Datum: centre line of one switch pole; y outward along the contact from the pole's middle, z forward from the block's back, mm.
- Holds three steel arc plates at one break of a 400 V, 40 A pole and leads the hot gas away.
- Plates: 16 wide, 1 thick, y 10 to 19.4, backs at z 9.5, 12.2 and 14.9. They are pushed in from the contact side and must not rattle.
- Chamber: 19.2 wide, floor z 2, roof z 30.5.
- A curtain of the housing, 13.8 wide, hangs from the roof to z 19.5 at y 10 to 11.6. It comes down into the chute's mouth from the front.
- Stops at y 22.8; posts end at y 9.9.
- Fixed contact: 10 wide, z 6 to 8, runs out under the chute, which must hold it down. It lies on a bed that rises from the floor, 10 wide and 11 at its flared foot.
- Terminal cage beyond y 24, up to z 26.5. A cable pushed through it must not reach the arc space.
- Gas leaves over the cage.
- 320,000 a year.

The piece is an open-sided box: two side walls and a closed back, 18.4 wide and 28.5 high. That fills the chamber from floor to roof, so it needs no fastener. Flame-retardant glass-filled polyamide suits the arc's neighbourhood, and moulding suits 320,000 a year.

All slots open toward the contact, in the direction of draw. They are 1.08 high at the mouth and taper to about 0.92, so the 1 mm plates wedge tight without glue.

The plates stop 1.8 short of the back's inner face. This gap is the flue: gas passes between the plates, rises behind them and leaves through a window 12 wide from z 27 up, just above the cage.

The 1.5 back stops a cable that is pushed too far. Its lower opening, 11.1 wide, ends at z 8, so its edge lies on the contact and keeps it down.

The model, in FreeCAD:

```python
"""Arc chute. Drawn lying on its closed back, which stops the conductor, with Y along the depth. Gas runs along a flue behind the plates, and out over the cage.

Y is the brief's z. Z starts at the back's outer face, the brief's y 22.7, and runs toward the pole's middle.
"""

import math

import FreeCAD as App
import Part
from FreeCAD import Vector

DRAFT = 0.5
WALL = 2
BLEND, ROOT = 0.8, 0.5  # radii of a moulding's inside corners, and at the foot of its ribs and bosses
WAIST_DEPTH = 32.5
WAIST_CEILING = WAIST_DEPTH - WALL
CAGE_Z = 2.5
CAGE_FLOOR = 3.5
COPPER_T = 2
CONTACT_Z = CAGE_Z + CAGE_FLOOR
CONTACT_W = 10
CHUTE_W, CHUTE_START, CHUTE_END, CHUTE_BACK_T = 18.4, 10, 22.7, 1.5
ARC_PLATE_W, ARC_PLATE_T, ARC_PLATE_END, ARC_PLATE_ZS = 16, 1, 19.4, (9.5, 12.2, 14.9)
ARC_SLOT_LEAD = 0.08  # play at the mouth of the tapered slots that the plates wedge in
VENT_W = 12
VENT_H = 3.5


def rectangle(y, width, height, z, corner=0):
    """A wire around (0, y) at height z, with its corners rounded if corner is given."""
    a, b = width / 2, height / 2
    if not corner:
        points = [Vector(-a, y - b, z), Vector(a, y - b, z), Vector(a, y + b, z), Vector(-a, y + b, z)]
        return Part.makePolygon(points + points[:1])
    arcs = []
    for sx, sy, start in ((1, -1, 270), (1, 1, 0), (-1, 1, 90), (-1, -1, 180)):
        centre = Vector(sx * (a - corner), y + sy * (b - corner), z)
        angles = [math.radians(start + turn) for turn in (0, 45, 90)]
        arcs.append([centre + Vector(corner * math.cos(t), corner * math.sin(t), 0) for t in angles])
    edges = []
    for i, arc in enumerate(arcs):
        edges.append(Part.Arc(*arc).toShape())
        edges.append(Part.LineSegment(arc[2], arcs[(i + 1) % 4][0]).toShape())
    return Part.Wire(edges)


def pad(y, width, height, start, end, corner=0):
    """A rectangle around (0, y), extruded along Z from start to end, forward or backward, with draft."""
    inset = abs(end - start) * math.tan(math.radians(DRAFT))
    near = rectangle(y, width, height, start, corner)
    far = rectangle(y, width - 2 * inset, height - 2 * inset, end, corner - inset if corner else 0)
    return Part.makeLoft([near, far], True, True)


def window(y, width, height, start, end, corner):
    return Part.Face(rectangle(y, width, height, start, corner)).extrude(Vector(0, 0, end - start))


length, floor, height = CHUTE_END - CHUTE_START, CHUTE_BACK_T, WAIST_DEPTH - 2 * WALL
middle = WAIST_DEPTH / 2

chute = pad(middle, CHUTE_W, height, 0, length, corner=BLEND)

flue = pad(middle, CHUTE_W - 2 * WALL, WAIST_DEPTH, length, floor)
flue = flue.makeFillet(BLEND, [e for e in flue.Edges if abs(e.CenterOfMass.z - floor) < 0.001])
chute = chute.cut(flue)

chute = chute.cut(window(0, CONTACT_W + 2 * ROOT + 0.1, 2 * (CONTACT_Z + COPPER_T), 0, floor, corner=ROOT))  # over the fixed contact
for z in ARC_PLATE_ZS:
    chute = chute.cut(pad(z + ARC_PLATE_T / 2, ARC_PLATE_W + 0.3, ARC_PLATE_T + ARC_SLOT_LEAD, length, CHUTE_END - ARC_PLATE_END))
chute = chute.cut(window(WAIST_CEILING, VENT_W, 2 * VENT_H, 0, floor, corner=BLEND))

result = chute.removeSplitter()
Part.show(result)
```
